- Moving half of a concealed hinge: it carries a steel enclosure door on a fixed pin.
- All positions are from the pin's axis: "inward" is towards the door's middle, "forward" towards the operator.
- Pin: 4 mm diameter, held still by the fixed half.
- Fixed half: knuckles above and below, 51.5 mm apart. Between them its arm starts 4.7 mm inward, and lies 2 to 4 mm forward.
- Door: flat inner face 7 mm forward; turned edge 4.7 mm outward, with a 1.5 mm radius in the corner. A foam seal starts 12.3 mm inward.
- Motion: 137 degrees, by hand.
- Load: the door weighs 2 kg, its centre 141 mm from the pin, with two hinges 160 mm apart. That is 2 × 9.81 × 141 / 160 = 17 N across each pin. Shut, the door also squeezes its foam seal by a third. At about 0.05 MPa for soft closed-cell foam, on a strip 1,000 mm long and 6 mm wide, that pushes the door forward with 300 N. The hinges take half of it, 75 N each.
- Exposed to water jets, -20 to +40 °C.
- Two per enclosure, 4,000 a year.

Everything has to fit in the narrow channel between the door's edge and its seal. The leaf is a 2 mm steel strip with a foot on the door, one bend, and a curl round the pin.

- **Curl.** Its 4.2 mm bore turns freely on the 4 mm pin. Outside it measures 8.2 mm, which leaves 0.6 mm to the door's edge and 1 mm to the fixed arm.
- **Height 50 mm.** This leaves 1.5 mm of play in all between the fixed knuckles.
- **Foot.** It reaches 10 mm inward, 2.3 mm short of the seal, and passes 1 mm in front of the fixed arm. The bend's 4 mm outer radius clears the radius in the door's corner.
- **Strength.** The pin's load acts 6 mm from the middle of the foot: 17 N × 6 mm / 33 mm³ = 3 MPa. The seal's push is the larger load: it bends the foot about the weld along its inward edge, 10 mm from the pin, with 75 N × 10 mm / 33 mm³ = 23 MPa. Together that is 26 MPa, about a ninth of mild steel's yield strength of 235 MPa.

Mild steel welds straight to the door. The blank is laser-cut, then curled and bent on a multi-slide. It is powder coated with the door, its bore masked so that paint can't seize the pin. That leaves bare steel where water jets reach, so bore and pin must be coated with waterproof grease at assembly, or rust will seize them instead.

CAD program (build123d, mm):

```python
"""Door leaf."""

from contextlib import contextmanager
from build123d import *

DRAFT = 1
SHEET = 1.5
BEND = 1.5
DOOR_SHEET = 2
HINGE_Y = 9
LEAF = 2
KNUCKLE_BORE = 4.2
KNUCKLE = 50


@contextmanager
def extruded(z0, z1, mode=Mode.ADD, draft=DRAFT, plane=Plane.XY):
    """Extrudes the sketch drawn inside it from z0 to z1, narrowing by the draft."""
    with BuildSketch(mode=Mode.PRIVATE) as sketch:
        yield
    way = (0, 0, abs(z1 - z0))
    prisms = [Solid.extrude_taper(f, way, draft) if draft else Solid.extrude(f, way) for f in sketch.faces()]
    add([plane.offset(z0) * (p if z1 > z0 else p.mirror(Plane.XY)) for p in prisms], mode=mode)


def folded(points, length, plane=Plane.XY, curl=0, t=SHEET, r=BEND):
    """Sheet bent along a centre line, which may end in a hinge's curl of the given radius."""
    with BuildLine(mode=Mode.PRIVATE) as line:
        FilletPolyline(*points, radius=r + t / 2)
        if curl:
            JernArc(points[-1], Vector(points[-1]) - Vector(points[-2]), curl, -280)
    with extruded(-length / 2, length / 2, draft=0, plane=plane):
        trace(line.edges(), t)


foot, curl = DOOR_SHEET + LEAF / 2 - HINGE_Y, (KNUCKLE_BORE + LEAF) / 2
with BuildPart() as p:
    folded([(10, foot), (-curl, foot), (-curl, 0)], KNUCKLE, curl=curl, t=LEAF, r=LEAF)

result = p.part
```
